- The turning platform of a music box. Two wooden ducks stand on it, and the user twists it to wind the spring.
- Datum: centre of the underside, z up. The ducks' soles lie at z = 5.
- Brass hub below: knurled, 11.9 mm across, from z = 0 to z = 3, glued in.
- Large duck's legs: 2.9 mm, at (11.48, 10.50) and (0.12, 9.50).
- Duckling's legs: 2.4 mm, at (-10.09, -0.39) and (-16.31, -6.61).
- All four legs are glued in with their ends at z = 2, and must stop there by themselves.
- The outermost foot reaches 21.7 mm from the axis.
- Winding takes 0.15 N m, with at most 8 N in total at the fingers.
- Someone may press 20 N down at 21 mm from the axis.
- Pale wood is wanted. 20,000 a year.

Feet and fingers set the diameter. The feet need 21.7 mm of radius, and 8 N at the fingers needs at least 18.8 mm. A disc of 44 mm covers both, at 0.15 / 0.022 = 6.8 N.

It is routed from a planed maple board, 5 mm thick, with the grain in its plane. The edge press bends it with about 2 MPa beside the hub, which is low even across the grain.

The hub's socket is 12 mm wide and 3 mm deep, so 2 mm of wood stays over it and hides the brass. The leg holes are 3 and 2.5 mm wide and 3 mm deep. Each ends in the drill's cone: the leg seats on the cone's rim, and spare glue collects below. At least 1.1 mm of wood remains under the point, and 2 mm between the socket and the nearest hole.

Countersinks of 0.4 mm guide the legs in. The rim has 0.3 mm chamfers.

The part in CadQuery (millimetres):

```python
"""Disc."""

import cadquery as cq

DISC_D, DISC_T, DISC_CHAMFER = 44, 5, 0.3
LEAD_IN = 0.4
SOCKET_D = 12
HUB_T = 3
LEG_IN_DISC = 3
DRILL_POINT = 0.3  # depth of a drilled seat's cone, in diameters


class Duck:
    """A bird faces +x and stands on z = 0, with its legs on the y axis."""
    at, heading = (5.8, 10), -85
    dowel_d, leg_y = 3, 5.7


class Duckling:
    at, heading = (-13.2, -3.5), -45
    dowel_d, leg_y = 2.5, 4.4


SIDES = (1, -1)


def stand(bird):
    return cq.Workplane("XY", origin=(*bird.at, DISC_T)).transformed(rotate=(0, 0, bird.heading))


def leg_places(bird):
    return [(0, side * bird.leg_y) for side in SIDES]


def drill_point(bird):
    depth = DRILL_POINT * bird.dowel_d
    return cq.Solid.makeCone(0, bird.dowel_d / 2, depth, pnt=cq.Vector(0, 0, -LEG_IN_DISC - depth))


disc = (
    cq.Workplane("XY")
    .circle(DISC_D / 2)
    .extrude(DISC_T)
    .edges("%CIRCLE")
    .chamfer(DISC_CHAMFER)
    .cut(cq.Workplane("XY").circle(SOCKET_D / 2).extrude(HUB_T))
)
for bird in (Duck, Duckling):
    # a leg seats on the rim of the drill's cone, which takes the spare glue
    point = drill_point(bird)
    disc = (
        disc.copyWorkplane(stand(bird))
        .pushPoints(leg_places(bird))
        .cutEach(lambda loc: point.moved(loc), True)
    )
    disc = (
        disc.copyWorkplane(stand(bird))
        .pushPoints(leg_places(bird))
        .cskHole(bird.dowel_d, bird.dowel_d + 2 * LEAD_IN, 90, depth=LEG_IN_DISC)
    )

result = disc
```
